I need the valve body that shares one air supply among four finger cocks and a thumb hose, +1.5 to -0.8 bar.

Datum: middle of the housing's front edge, at port level. Cocks stand upright at x = ±7.75 and ±23.25, y = 4. Each has a rubber liner, 9 mm outside and 5.6 mm tall, centred on the ports, to be squeezed to 1.2 mm round a 6.4 mm plug and kept from turning. The plug's stem passes out below, 4 mm down; its handle starts 10.15 mm up. Its stop lug is 34 degrees wide, 5 mm tall and 6.5 mm in radius, points forward when open and turns 60 degrees anticlockwise, seen from above, to shut. A shove puts 126 N on it.

Four soft tubes leave forward; two hoses leave rearward at x = ±18 from y = -31.8. All are 6 × 4 mm. The housing is 56.8 mm wide inside, from 4 mm below the ports to 6.4 above, with scallops of 6.5 mm radius round the cocks and a 9 mm gap in its front wall behind each. A separate lid may close it. 30,000 a year.

Six hose tails, four valve seats and a shared passage in one piece leave few joints to leak. I mould it in glass-filled PBT, since its stops take 126 N. On about 7.8 mm² of lug face that is 16 MPa.

The passage is an open channel, 4 mm wide and 5.6 mm deep, so it is cored from above and lidded later. Even with 1.5 mm of that depth left to the lid, about 16 mm² stay open, a little more than the four 2.2 mm ports together (15 mm²). A gallery runs behind the cocks, with a leg back to each hose.

All six tails lie at port level, so one parting plane runs through them. The front ones have two ridges, the long hoses' three.

The barrels are 12.6 mm outside. The seat is 8.8 mm at the port and widens upward by 0.8 degrees a side, for the core and for pushing in the liner. Two ribs on the seat's floor keep the liner's ports in line. A notch in each rim gives the lug its 60 degrees.

CAD program (CadQuery, mm):

```python
"""Distributor."""

import math
import cadquery as cq

DRAFT, PIN_DRAFT = 1, 0.6
LEAD_IN = 0.3
CORNER_R = 0.5  # round the channel's floor, and the outer edges of the underside
TUBE_BORE = 4
PASSAGE = 2.2
BARB_NECK, BARB_PITCH, SHANK_D, BARB_D = 2.6, 3.2, 4.6, 5.4  # hose tails for 6 x 4 tube
TUBE_RIDGES, HOSE_RIDGES = 2, 3  # on the tails of the branch tubes, and of the long hoses
BARB, HOSE_BARB = (BARB_NECK + ridges * BARB_PITCH for ridges in (TUBE_RIDGES, HOSE_RIDGES))
PINCH_AT = 5.2
COCK_PITCH, COCK_Y = 15.5, 4
COCK_X = [(k - 1.5) * COCK_PITCH for k in range(4)]
BARREL_D, BARREL_TOP, BARREL_FOOT, BARREL_DRAFT = 12.6, 10, -4, 0.8
SEAT_D, SEAT_FLOOR = 8.8, -2.8  # the barrel's bore at the port
KEY_W, KEY_R = 1.4, 3.9  # ribs that clock the liner
PLUG_D = 6.4
RUN, END_PLAY = 0.3, 0.15
LUG_ANGLE = 34
LUG_H = 5
ROW_TURN = 60  # shut from 44 degrees; at 65 a wing would strike the next handle
CASE_L = 37
HOSE_X, HOSE_Y = 18, PINCH_AT - CASE_L
CHANNEL, CHANNEL_WALL, CHANNEL_TOP = 4, 1.4, 3
GALLERY_Y = -6
GALLERY_W = 55
WEB_W = 7


def cored(x, tip, face, diameter=PASSAGE):
    """The hole of a core pin along y: of that diameter at the pin's tip, and wider toward the face where it draws out."""
    plane = cq.Plane(origin=(x, tip, 0), xDir=(1, 0, 0), normal=(0, face - tip, 0))
    return cq.Workplane(plane).circle(diameter / 2).extrude(abs(face - tip), taper=-PIN_DRAFT)


def turned(*corners):
    """A solid about the y axis, from the corners (radius, y) of its outline."""
    outline = [(0, corners[0][1]), *corners, (0, corners[-1][1])]
    return cq.Workplane("XY").polyline(outline).close().revolve(360, (0, 0, 0), (0, 1, 0))


def barb_outline(ridges):
    """Corners (radius, y) of a hose tail, from behind its first ridge to its tip."""
    corners = [(radius, BARB_NECK + k * BARB_PITCH - back) for k in range(ridges) for radius, back in ((SHANK_D / 2, LEAD_IN), (BARB_D / 2, 0))]
    return corners + [(TUBE_BORE / 2, BARB_NECK + ridges * BARB_PITCH)]


def barb(ridges=TUBE_RIDGES):
    """A hose tail along +y from the origin, without its passage; its root runs on behind."""
    return turned((SHANK_D / 2, -1), *barb_outline(ridges))


def seat_radius(z):
    return SEAT_D / 2 + z * math.tan(math.radians(BARREL_DRAFT))


def sector(radius, start, end):
    """A sector about the origin, between two angles under 180 degrees apart, at the barrel's rim."""
    first, middle, last = [
        (radius * math.cos(math.radians(a)), radius * math.sin(math.radians(a)))
        for a in (start, (start + end) / 2, end)
    ]
    return (
        cq.Workplane("XY", origin=(0, 0, BARREL_TOP))
        .moveTo(0, 0)
        .lineTo(*first)
        .threePointArc(middle, last)
        .close()
    )


def barrel():
    upper, lower = (
        cq.Workplane("XY").circle(BARREL_D / 2).extrude(height, taper=BARREL_DRAFT)
        for height in (BARREL_TOP, BARREL_FOOT)
    )
    return upper.union(lower)


def keys():
    """Two ribs that stand on the seat's floor, square to the ports."""
    length = BARREL_D / 2 - KEY_R
    middle = KEY_R + length / 2
    return (
        cq.Workplane("XY", origin=(0, 0, BARREL_FOOT))
        .pushPoints([(-middle, 0), (middle, 0)])
        .rect(length, KEY_W)
        .extrude(-BARREL_FOOT)
    )


def barrel_room(turn):
    """The seat over a floor that the plug's stem passes, and the notch in the rim in which its lug travels from open to shut."""
    hole, edge = (PLUG_D + RUN) / 2, BARREL_TOP - LEAD_IN
    seat = (
        cq.Workplane("XZ")
        .polyline([
            (0, BARREL_FOOT), (hole, BARREL_FOOT), (hole, SEAT_FLOOR - LEAD_IN), (hole + LEAD_IN, SEAT_FLOOR), (seat_radius(SEAT_FLOOR), SEAT_FLOOR),
            (seat_radius(edge), edge), (seat_radius(edge) + LEAD_IN, BARREL_TOP), (0, BARREL_TOP),
        ])
        .close()
        .revolve(360, (0, 0, 0), (0, 1, 0))
    )
    notch = sector(BARREL_D / 2 + LEAD_IN, 90 - LUG_ANGLE / 2, 90 + LUG_ANGLE / 2 + turn).extrude(-LUG_H - END_PLAY, taper=DRAFT)
    return seat.cut(keys()).union(notch)


def channel_plan(wall):
    """The air channel, grown by a wall: a gallery behind the cocks, and a leg back to each hose."""
    width = CHANNEL + 2 * wall
    rear = HOSE_Y + CHANNEL_WALL - wall
    return (
        cq.Sketch()
        .push([(0, GALLERY_Y)])
        .rect(GALLERY_W + 2 * (wall - CHANNEL_WALL), width)
        .reset()
        .push([(side * HOSE_X, (GALLERY_Y + rear) / 2) for side in (-1, 1)])
        .rect(width, GALLERY_Y - rear)
        .reset()
        .clean()
        .vertices()
        .fillet(CHANNEL_WALL / 2)
        .reset()
    )


channel = (
    cq.Workplane("XY")
    .workplane(offset=CHANNEL_TOP)
    .placeSketch(channel_plan(0))
    .extrude(BARREL_FOOT + CHANNEL_WALL - CHANNEL_TOP, taper=DRAFT)
    .faces("<Z")
    .edges()
    .fillet(CORNER_R)
)

upper, lower = (
    cq.Workplane("XY").placeSketch(channel_plan(CHANNEL_WALL)).extrude(height, taper=DRAFT)
    for height in (CHANNEL_TOP, BARREL_FOOT)
)
part = upper.union(lower).faces("<Z").edges().fillet(CORNER_R)
for height in (CHANNEL_TOP, BARREL_FOOT):
    webs = (
        cq.Workplane("XY")
        .pushPoints([(x, (GALLERY_Y + COCK_Y) / 2) for x in COCK_X])
        .rect(WEB_W, COCK_Y - GALLERY_Y)
        .extrude(height, taper=DRAFT)
    )
    part = part.union(webs)
for x in COCK_X:
    part = part.union(barrel().translate((x, COCK_Y, 0)))
    part = part.union(barb().translate((x, COCK_Y + BARREL_D / 2, 0)))
for x in (-HOSE_X, HOSE_X):
    part = part.union(barb(HOSE_RIDGES).rotate((0, 0, 0), (0, 0, 1), 180).translate((x, HOSE_Y, 0)))
for x in (-HOSE_X, HOSE_X):
    part = part.cut(cored(x, HOSE_Y + CHANNEL, HOSE_Y - HOSE_BARB))
part = part.cut(channel)
for x in COCK_X:
    part = part.cut(barrel_room(ROW_TURN).translate((x, COCK_Y, 0)))
    part = part.cut(cored(x, GALLERY_Y + 1, COCK_Y + BARREL_D / 2 + BARB))

result = part
```
